This is the vertical tail fin of a model submarine, one above the shaft and one below, four a year. Take y forward from the propeller's plane and r from the shaft's axis.

- Tail cone: radius 24.5 at y = 50, 33 at y = 80, 42 at y = 120. Its slot is 5.7 mm wide, y 43.9 to 80.1, floor at r = 14. A 2 × 20 mm pin enters from ahead at r = 17.5, 10 mm of it past y = 80.
- The upper fin also passes a deck slot 6.1 mm wide that ends at y = 128.
- A guard ring crosses at r 50 to 52, aft of y = 23.
- A trim tab, 5.5 mm thick, fills r 58 to 85. It turns 10° each way about y = 46 on a 2 × 50 mm pin, with a nose reaching 2.5 mm ahead. An O-ring needs 1.2 mm at its inner end.
- A skid fits over the lower tip at r = 94.

A leaning boat puts 22 N sideways on the tip.

The fin steadies the boat, carries the ring and the tab, and takes knocks at its tip. ASA, printed and then drilled, suits four a year and adds hardly any weight under water.

The section is 5.5 mm thick, level with the tab, with a round nose and a 1.2 mm trailing edge. The leading edge sweeps back from y = 117 at r = 54 to y = 88 at the tip.

A tongue, 36 mm long, fills the tail cone's slot. With 22 N at the tip, about 66 mm out, it sees 22 × 66 / (36 × 5.5² / 6) = 8 MPa. A 2.1 mm hole, 10 mm deep, takes the pin from ahead.

The notch for the ring has 0.1 mm of play on each face. The tab's bay ends at y = 48.9, so the tab's own corners meet the fin at 10 degrees and need no other stop. The hinge hole runs in from the tip to r = 44.

CAD program (FreeCAD, mm):

```python
"""Upright fin."""

import FreeCAD as App
import Part
from FreeCAD import Vector
from math import cos, radians, sin

HULL_R = 50
TAIL_Y = 14
TAIL_FULL_Y = 186
TAIL_OUTSIDE = [(11, TAIL_Y), (17.5, 30), (24.5, 50), (33, 80), (42, 120), (48.3, 160), (HULL_R, TAIL_FULL_Y)]  # radius, y
FIN_T, FIN_EDGE, FIN_FULL_Y, FIN_NOSE = 5.5, 1.2, 44, 24
UPRIGHT_SPAN = 94
FIN_TE, FIN_KINK_R, FIN_TE_SWEEP = 15, 54, 0.35
FIN_LE, FIN_LE_SWEEP = 156, 0.72  # the leading edge where it would meet the axis, and its slope
TONGUE_Y, TONGUE_R, FIN_PIN_R, FIN_PIN = (44, 80), 14, 17.5, (2, 20)
TAB_R, TAB_HINGE_Y, TAB_NOSE, TAB_ANGLE, TAB_PIN, TAB_RING_GAP = (58, 85), 46, 2.5, 10, (2, 50), 1.2
RING_Y = (-13, 13, 23)
RING_FORE_R = 52
RING_WALL = 2
BOND, PRINTED_BOND = 0.1, 0.3  # play round a bonded pin in a drilled hole, and in one that is left as it prints, 0.1 to 0.2 small
DOWN = Vector(0, 0, -1)
ASTERN = Vector(0, -1, 0)


def block(x, y, z):
    """A box between the given limits."""
    return Part.makeBox(x[1] - x[0], y[1] - y[0], z[1] - z[0], Vector(x[0], y[0], z[0]))


def line(a, b):
    return Part.LineSegment(a, b).toShape()


def bezier(points, weight=1):
    """A quadratic curve, with the given weight on its middle point."""
    curve = Part.BezierCurve()
    curve.setPoles(points)
    if weight != 1:
        curve.setWeight(2, weight)
    return curve.toShape()


def tail_body(proud=0):
    """The solid tail, as far as it is of full radius."""
    outside = [Vector(r + proud, y, 0) for r, y in TAIL_OUTSIDE]
    spline = Part.BSplineCurve()
    spline.interpolate(Points=outside, InitialTangent=Vector(0.43, 1, 0), FinalTangent=Vector(0, 1, 0))
    rest = Part.makePolygon([outside[-1], Vector(0, TAIL_FULL_Y, 0), Vector(0, TAIL_Y, 0), outside[0]])
    profile = Part.Face(Part.Wire([spline.toShape()] + rest.Edges))
    return profile.revolve(Vector(0, 0, 0), Vector(0, 1, 0), 360)


def shoulder(r):
    """Where the full thickness ends and the nose begins."""
    return FIN_LE - FIN_LE_SWEEP * r - FIN_NOSE


def trailing_section(r):
    """The section at height r from its blunt edge to its full thickness."""
    tail = FIN_TE + FIN_TE_SWEEP * max(r - FIN_KINK_R, 0)
    half, edge, middle = FIN_T / 2, FIN_EDGE / 2, (tail + FIN_FULL_Y) / 2
    a, b = Vector(-edge, tail, r), Vector(edge, tail, r)
    c, d = Vector(half, FIN_FULL_Y, r), Vector(-half, FIN_FULL_Y, r)
    return Part.Wire([
        line(a, b),
        bezier([b, Vector(half, middle, r), c]),
        line(c, d),
        bezier([d, Vector(-half, middle, r), a]),
    ])


def nose_section(r):
    """The round nose of the section at height r."""
    half, start = FIN_T / 2, shoulder(r)
    nose = start + FIN_NOSE
    a, b, tip = Vector(-half, start, r), Vector(half, start, r), Vector(0, nose, r)
    return Part.Wire([
        line(a, b),
        bezier([b, Vector(half, nose, r), tip], 0.7),
        bezier([tip, Vector(-half, nose, r), a], 0.7),
    ])


def fin_blank(span):
    root = 10
    x = -FIN_T / 2
    flat = Part.Face(Part.makePolygon([
        Vector(x, FIN_FULL_Y, root),
        Vector(x, shoulder(root), root),
        Vector(x, shoulder(span), span),
        Vector(x, FIN_FULL_Y, span),
        Vector(x, FIN_FULL_Y, root),
    ])).extrude(Vector(FIN_T, 0, 0))
    trailing = Part.makeLoft([trailing_section(r) for r in (root, FIN_KINK_R, span)], True, True)
    nose = Part.makeLoft([nose_section(r) for r in (root, span)], True, True)
    return flat.fuse(trailing).fuse(nose).removeSplitter()


span = UPRIGHT_SPAN

stop_gap = TAB_NOSE * (cos(radians(TAB_ANGLE)) - 1) + FIN_T / 2 * sin(radians(TAB_ANGLE))  # the tab's corners are its stops
fin = fin_blank(span).cut(tail_body(0.2))
fin = fin.fuse(block((-FIN_T / 2, FIN_T / 2), TONGUE_Y, (TONGUE_R, 45))).removeSplitter()
fin = fin.cut(block((-5, 5), (0, RING_Y[2]), (RING_FORE_R - RING_WALL - 0.1, RING_FORE_R + 0.1)))
fin = fin.cut(block((-5, 5), (0, TAB_HINGE_Y + TAB_NOSE + stop_gap), (TAB_R[0] - TAB_RING_GAP, TAB_R[1])))
fin = fin.cut(Part.makeCylinder((TAB_PIN[0] + BOND) / 2, span - TAB_R[1], Vector(0, TAB_HINGE_Y, span), DOWN))
fin = fin.cut(Part.makeCylinder((TAB_PIN[0] + PRINTED_BOND) / 2, TAB_R[1] + TAB_PIN[1] - span, Vector(0, TAB_HINGE_Y, TAB_R[1]), DOWN))
fin = fin.cut(Part.makeCylinder((FIN_PIN[0] + BOND) / 2, FIN_PIN[1] / 2, Vector(0, TONGUE_Y[1], FIN_PIN_R), ASTERN))

result = fin.removeSplitter()
Part.show(result)
```
